Four million of these terminals a year join solid copper wires to a circuit board inside a jack, without stripping the wires. Counting height from the board's rear face, each wire, 0.40 to 0.64 mm in copper and 0.9 to 1.6 mm over the insulation, is pushed down with about 25 N until its axis lies 4.6 to 5.0 mm up; the connection carries 1.5 A. The terminal stands in a 0.8 mm plated hole through the 1.6 mm board, must stay upright by itself until soldered, has neighbours at 2.5 to 2.6 mm pitch and may rise 7 mm.

The terminal has to cut insulation and then keep pressing on copper for years, so it is a forked blade of 0.4 mm phosphor bronze, tinned. It is flat, and a progressive die punches the slot before blanking the outline.

The slot is 0.32 mm wide, 0.08 mm less than the thinnest copper. A V mouth, 1.3 mm wide and 0.7 mm deep, centres the wire and cuts its insulation. The blade is 6.3 mm high and its slot ends 2.3 mm above the board, well below the lowest wire. The 1.8 mm width gives two tines of 0.74 mm; the thickest copper forces each out by up to 0.16 mm, of which it springs back only about 0.04 mm. The slot stays wider, so a thinner wire must not follow.

The tail is 0.8 x 0.4 mm, 0.89 mm across its corners, so they bite into the 0.8 mm hole and hold the blade upright. Shoulders stop it on the board, and a tapered end finds the hole.

The part in CadQuery (millimetres):

```python
"""IDC blade."""

import cadquery as cq

FIT = 0.1
BOARD_T = 1.6
TAIL_PROUD = 0.5
IDC_T, IDC_W, IDC_L, IDC_TAIL_W = 0.4, 1.8, 6.3, 0.8
IDC_SLOT_W, IDC_SLOT_L, IDC_MOUTH_W, IDC_MOUTH_L = 0.32, 3.8, 1.3, 0.7


def both_sides(half):
    """A symmetric outline from its right half."""
    return half + [(-x, y) for x, y in reversed(half)]


def idc_outline():
    """Pointed tail, shoulders on y = 0, chamfered tines, and the bevelled mouth that cuts the insulation."""
    tail = -BOARD_T - TAIL_PROUD
    return both_sides([(IDC_TAIL_W / 4, tail), (IDC_TAIL_W / 2, -BOARD_T), (IDC_TAIL_W / 2, 0), (IDC_W / 2, 0), (IDC_W / 2, IDC_L - IDC_T),
                       (IDC_W / 2 - FIT, IDC_L), (IDC_MOUTH_W / 2, IDC_L), (IDC_SLOT_W / 2, IDC_L - IDC_MOUTH_L)])


slot = (
    cq.Workplane("XY")
    .center(0, IDC_L)
    .slot2D(2 * IDC_SLOT_L + IDC_SLOT_W, IDC_SLOT_W, 90)
    .extrude(IDC_T, both=True)
)

blade = (
    cq.Workplane("XY")
    .polyline(idc_outline())
    .close()
    .extrude(IDC_T / 2, both=True)
    .cut(slot)
)

result = blade
```
